- A guard for the underside and side edges of a drone's tail, which scrapes the ground in rough landings. It should go on and off without tools.
- Datum: the tail plate's underside at z = 0, centreline x = 0, tail toward +y.
- The plate is 2.5 mm thick and 30.6 mm wide, and ends at y = 81.5. Its end corners are cut off from (±15.3, 79) to (±13, 81.5). Its upper edges are broken by 0.35 mm.
- Two M2.5 button screws sit at (±10.25, 76.8), heads below: 4.7 mm across, 1.4 mm high. They must clamp the plate itself.
- Above the plate, a neighbour leaves free only the strips outside x = ±14.5, to a height of 1.2 mm.
- M2 screws at (±12.75, 64.25) may have heads under the plate, 4 mm across.
- Outdoor use, 600 a year.

Going on without tools suggests a tray that snaps over the plate's edges. TPU is soft enough to spring over and tough enough to scrape, and injection moulding gives the lips in one piece.

Each side wall stands 1.4 mm outside the plate and ends in a barb that reaches 0.7 mm over its top. The barb is 1.1 mm high and stops at x = 14.6, inside the free strip. Its top slopes, so the lip spreads as the tray is pushed up.

The lips alone would let the tray slide along the tail. Two 4.9 mm holes fit round the screw heads and locate it, while the screws still bear on hard laminate. The 1.6 mm floor hides the 1.4 mm heads from the ground.

The guard runs from y = 66 to the plate's end. Its barbs hold as far as the cut corners, at about y = 79. Its floor is cut back at the front, which clears the M2 heads and saves material. The outer walls have 1° of draft.

The part in CadQuery (millimetres):

```python
"""Tail guard. A tray that clips under the tail; the tail plate lies on z = 0. The tail screws bear on the plate, and their heads locate the tray."""

import math
import cadquery as cq

PLATE_T = 2.5
EDGE_BREAK = 0.35
DRAFT = 1
SOFT_GRIP = 0.1  # a side, by which the holes are wider than the screw heads
M25 = 2.5
BUTTON_HEADS = {2.5: (4.7, 1.4, 1.5), 3: (5.7, 1.65, 2), 5: (9.5, 2.75, 3)}  # ISO 7380: head, height, key
TAIL_HALF, TAIL_END_Y = 15.3, 81.5
GUARD_FLOOR = 1.6
PLUG_Y, PLUG_SCREW_PITCH = 76.8, 20.5  # y and pitch of the tail screws, set by the XT60 plug above them
TAIL_POSTS = [(side * PLUG_SCREW_PITCH / 2, PLUG_Y) for side in (1, -1)]
TAIL_GUARD_START_Y, TAIL_GUARD_LIP = 66, 1.4
TAIL_GUARD_BARB, TAIL_GUARD_BARB_H, TAIL_GUARD_BARB_LAND = 0.7, 1.1, 0.3
TAIL_GUARD_FRONT = [(5, 77), (7, 71), (14.5, TAIL_GUARD_START_Y)]
TAIL_GUARD_FRONT_R = 1.5
TAIL_GUARD_FOOT_R = 0.6


def both_sides(half):
    return half + [(-x, y) for x, y in reversed(half)]


outside, top, tip = TAIL_HALF + TAIL_GUARD_LIP, PLATE_T + TAIL_GUARD_BARB_H, TAIL_HALF - TAIL_GUARD_BARB
foot = outside - (top + GUARD_FLOOR) * math.tan(math.radians(DRAFT))
section = [(foot, -GUARD_FLOOR), (outside, top), (tip + TAIL_GUARD_BARB_H - TAIL_GUARD_BARB_LAND, top), (tip, PLATE_T + TAIL_GUARD_BARB_LAND), (tip, PLATE_T),
           (TAIL_HALF - EDGE_BREAK, PLATE_T), (TAIL_HALF, PLATE_T - EDGE_BREAK), (TAIL_HALF, 0)]

tray = (
    cq.Workplane("XZ", origin=(0, TAIL_END_Y, 0))
    .polyline(both_sides(section)).close()
    .extrude(TAIL_END_Y - TAIL_GUARD_START_Y)
    .edges("|Y").edges("<Z").fillet(TAIL_GUARD_FOOT_R)
)
front = (
    cq.Workplane("XY")
    .polyline(both_sides([*TAIL_GUARD_FRONT, (TAIL_GUARD_FRONT[-1][0], TAIL_GUARD_START_Y - 2)])).close()
    .extrude(-GUARD_FLOOR)
    .edges("|Z").edges(">>Y or >>Y[-2]").fillet(TAIL_GUARD_FRONT_R)
)
guard = (
    tray.cut(front)
    .copyWorkplane(cq.Workplane("XY"))
    .pushPoints(TAIL_POSTS)
    .hole(BUTTON_HEADS[M25][0] + 2 * SOFT_GRIP)
)

result = guard
```
